Blower pressure of 700 Pa acts on the outer wall of an air shower's side case, a flat 1 mm sheet. Left alone it would bulge. Design a stiffener for its inner face; each of two cases gets four, at 200 mm pitch.

Measure from where the blower deck's top face meets the wall's inner face. The upper deck's underside is 1019 mm up, and both decks can support the ends. The lower deck has a flange along the wall: it rises to 19 mm, stands 2 to 3 mm off the wall, and its bend reaches out to 4 mm. A filter partition faces the wall, at 37.5 mm in the narrower case, and all the air climbs through that gap.

The wall's outside is on show, so no weld bead or burn may mark it. The air has passed only a prefilter, 5 to 40 °C. With 500 booths a year we need 4000.

The rib runs upright because the air does. Laid across, a rib this deep would leave 7.5 mm of the 37.5 mm gap.

It is a Z, laser-cut and folded from 0.8 mm 304: 30 mm deep, with a 14 mm foot on the wall and a 12 mm lip. Foot and lip point opposite ways, so a spot-welding electrode reaches the foot freely, and spot welds leave no bead outside. A pointed electrode would still dent and tint the show face, so the wall lies on a broad, flat copper one there, and any tint left is cleaned off.

Each rib takes 700 Pa x 0.2 m = 140 N/m over 1.019 m. Held at both ends, it sees 140 x 1.019² / 8 = 18 N m, about 46 MPa, and bows about 1.6 mm without counting the wall's help. That allows the thin gauge.

The rib is 1019 mm long, to touch both decks. Touching alone doesn't hold it against the 71 N that push each end outward, so the web's ends are TIG-welded to the decks, clear of the wall. At the lower end, foot and web are cut away 5 mm deep for 21 mm. This clears the deck's flange by 2 mm in height and its bend by 1 mm.

The part in FreeCAD (millimetres):

```python
"""Plenum rib, lying on its foot: y runs up the wall from the blower deck's top face, z off the wall's inner face."""

import math

import FreeCAD as App
import Part
from FreeCAD import Vector

SKIN_T = 1
THIN_T = 0.8
FLANGE = 20
DECK_BOND = 2  # gap between the deck's flange and the wall, filled with adhesive
BLOWER_DECK_H = 580
UPPER_DECK_H = 1600
RIB_H = 30
RIB_FOOT = 14
RIB_LIP = 12
PLENUM_RIB_L = UPPER_DECK_H - BLOWER_DECK_H - SKIN_T  # from deck to deck
RIB_NOTCH = (FLANGE + 1, DECK_BOND + 3 * SKIN_T)  # over the blower deck's flange


def zed():
    """Section of a rib, with its foot toward -x."""
    r = THIN_T  # inner radius of the bends
    R = r + THIN_T
    d = math.sqrt(0.5)
    foot = Vector(-R, 0, R)  # centres of the bends
    lip = Vector(r, 0, RIB_H - R)

    def line(a, b):
        return Part.LineSegment(a, b).toShape()

    def bend(centre, radius, start, end):
        middle = (start + end) * d
        return Part.Arc(centre + start * radius, centre + middle * radius, centre + end * radius).toShape()

    right, left = Vector(1, 0, 0), Vector(-1, 0, 0)
    up, down = Vector(0, 0, 1), Vector(0, 0, -1)
    foot_end = Vector(-RIB_FOOT, 0, 0)
    lip_end = Vector(RIB_LIP, 0, RIB_H - THIN_T)
    return Part.Face(Part.Wire([
        line(foot_end, foot + down * R),
        bend(foot, R, down, right),
        line(foot + right * R, lip + left * r),
        bend(lip, r, left, up),
        line(lip + up * r, lip_end),
        line(lip_end, lip_end + up * THIN_T),
        line(lip_end + up * THIN_T, lip + up * R),
        bend(lip, R, up, left),
        line(lip + left * R, foot + right * r),
        bend(foot, r, right, down),
        line(foot + down * r, foot_end + up * THIN_T),
        line(foot_end + up * THIN_T, foot_end),
    ]))


rib = zed().extrude(Vector(0, PLENUM_RIB_L, 0))
rib = rib.cut(Part.makeBox(2 * RIB_FOOT, *RIB_NOTCH, Vector(-RIB_FOOT, 0, 0)))

result = rib
Part.show(result)
```
